Between an MPO ferrule and the coil that presses it sits a small carrier piece, 100,000 a year. Distances run back from the ferrule's rear face, in mm.

The ferrule's rear is 6.5 x 3, with gate marks at its two side corners, which must stay untouched. From it a rubber boot, 3.45 x 1.45, stands out 1.4. The coil, 4.3 outside and 3.3 inside, bears at 2.6 and must be kept central; it gives 8.5 to 10.6 N.

All this slides in a room of at least 7.2 x 3.2. Two fixed arms, 3 high, reach forward to 2.8, one each side of the axis; they fill the width from 5.2 to 7.2, at their tips from 5.7 to 7.2, and the tips must stop your part after 1.3 of travel.

Twelve fibres in a flat row, 3 wide, pass through the middle. Temperatures run from -40 to 85 °C.

The piece passes a steady spring force for years, so it is PBT-GF30, which creeps little. It is moulded with the pull along the axis, and pocket and slot run that way.

Its front part is 7.0 x 3.0 mm and slides in the room with 0.1 mm a side. The front corners are cut back 1 mm to clear the gate marks. The rear 1.1 mm narrows to 4.4 mm, to pass between the arms. The shoulders so formed lie at 1.5, and meet the arm tips at 2.8 after 1.3 mm.

Two lips, 0.8 mm long on a 3.2 mm circle, centre the coil with 0.05 mm a side. They stand above and below the 3.2 x 1.1 mm fibre slot, so the row passes between them.

The boot's pocket is 1.5 mm deep, 0.1 more than the boot needs, so the spacer bears on the ferrule.

The part in CadQuery (millimetres):

```python
"""Spacer. x = 0 is the coil's seat; x runs forward, to the ferrule's rear face at 2.6."""

import cadquery as cq

PLAY = 0.1  # a side, between mouldings
SHOULDER_H = 3
RIB_W = 7
CAVITY_W, CAVITY_H, CAVITY_R = 3.4, 1.4, 0.25
BOOT_OUT = 1.4
SPACER_L, SPACER_NECK_L, SPACER_NECK_W, SPACER_RELIEF = 2.6, 1.1, 4.4, 1
SPIGOT_D, SPIGOT_L, LIP_W = 3.2, 0.8, 2.2
SLOT_W, SLOT_H = 3.2, 1.1
FROM_REAR = (False, True, True)

# the front corners clear the ferrule's gates
spacer = (
    cq.Workplane("XY", origin=(SPACER_NECK_L, 0, 0))
    .box(SPACER_L - SPACER_NECK_L, RIB_W, SHOULDER_H, centered=FROM_REAR)
    .edges("|Z and >X")
    .chamfer(SPACER_RELIEF)
)

# the spring's seat, between the snap arms
neck = cq.Workplane("XY").box(SPACER_NECK_L, SPACER_NECK_W, SHOULDER_H, centered=FROM_REAR)

# two lips, which centre the spring
spigot = (
    cq.Workplane("YZ")
    .circle(SPIGOT_D / 2)
    .extrude(-SPIGOT_L)
    .intersect(cq.Workplane("XY").box(2 * SPIGOT_L, LIP_W, SHOULDER_H))
)

# pocket for the boot
pocket = (
    cq.Workplane("XY", origin=(SPACER_L - BOOT_OUT - PLAY, 0, 0))
    .box(BOOT_OUT + PLAY, CAVITY_W, CAVITY_H, centered=FROM_REAR)
    .edges("|X")
    .fillet(CAVITY_R)
)

slot = (
    cq.Workplane("XY")
    .box(2 * SPACER_L, SLOT_W, SLOT_H)
    .edges("|X")
    .fillet(CAVITY_R)
)

result = spacer.union(neck).union(spigot).cut(pocket).cut(slot)
```
